- Two of these per cell, 400 a year, one in each side of a thin-walled lifting mast.
- Purpose: passes the guide carriages' forces into the mast.
- Datum: rail centreline for width, shop floor for height, column axis for depth.
- Mast wall: 3.42 mm steel, outer face at depth 154. It distorts when welded. An opening 150 wide and 320 high, centred on the rail and level with the space between the ribs, takes this part.
- Stiffening ribs stand 50 mm proud above and below, leaving 280.9 to 600.9 mm of height.
- Carriages: centred at heights 336 and 546, with tops at depth 134. A packing piece 60 wide and 70 high passes from each through this part.
- Outer plate: 146 x 300 mm, centred at height 441. It needs a flat face at depth 155 and eight M12 points, at ±55 across and ±25 above and below each carriage centre.
- Each carriage pushes or pulls with up to 4.3 kN, and loads it sideways with up to 9.8 kN.

The face must be true although the mast around it is not, so it is machined after welding. I start with 19.05 mm S235 plate, laser-cut to 150 x 320 mm to fill the space between the ribs, and mill 1.05 mm off the outside.

The milled seat is 304 mm high. It covers the 300 mm outer plate and stops 8 mm short of each rib, where the cutter would foul.

The remaining 18 mm ends at depth 137, 3 mm clear of the carriages. It also makes each M12 thread 18 mm deep, one and a half diameters.

Two windows, 68 wide and 80 high, let the packing pieces through with 4 mm at the sides and 5 mm above and below. Between window and thread 15 mm of steel is left, and 14 mm outside the thread.

The model, in CadQuery:

```python
"""Block plate. x runs across from the rail centreline, y is the height above the shop floor with the mast lowered, and z points outward from the milled face, at depth 155."""

import cadquery as cq

BLOCK_Z = (336, 546)
MAST_Z = 265
DOUBLER_T = 18
DOUBLER_H = 320
DOUBLER_L = 150
DOUBLER_WINDOW = (68, 80)
DOUBLER_STOCK, DOUBLER_SEAT = 19.05, 304  # the milled seat stops short of the ribs
PLATE_SCREWS = [(x, z + dz) for z in BLOCK_Z for x in (-55, 55) for dz in (-25, 25)]
RIB_T = 15.88
DOUBLER_Z = MAST_Z + RIB_T


def block_blank():
    windows = (
        cq.Workplane("XY", origin=(0, 0, -DOUBLER_T))
        .pushPoints([(0, z) for z in BLOCK_Z])
        .rect(*DOUBLER_WINDOW)
        .extrude(DOUBLER_STOCK)
        .edges("|Z")
        .fillet(4)
    )
    return (
        cq.Workplane("XY", origin=(0, DOUBLER_Z + DOUBLER_H / 2, -DOUBLER_T))
        .box(DOUBLER_L, DOUBLER_H, DOUBLER_STOCK, centered=(True, True, False))
        .cut(windows)
    )


def make_block_plate():
    middle = sum(BLOCK_Z) / 2
    seat = cq.Workplane("XY", origin=(0, middle, 0)).box(
        2 * DOUBLER_L, DOUBLER_SEAT, DOUBLER_STOCK, centered=(True, True, False)
    )
    screws = cq.Workplane("XY").pushPoints(PLATE_SCREWS).circle(12 / 2).extrude(-DOUBLER_T)
    return block_blank().cut(seat).cut(screws)


result = make_block_plate()
```
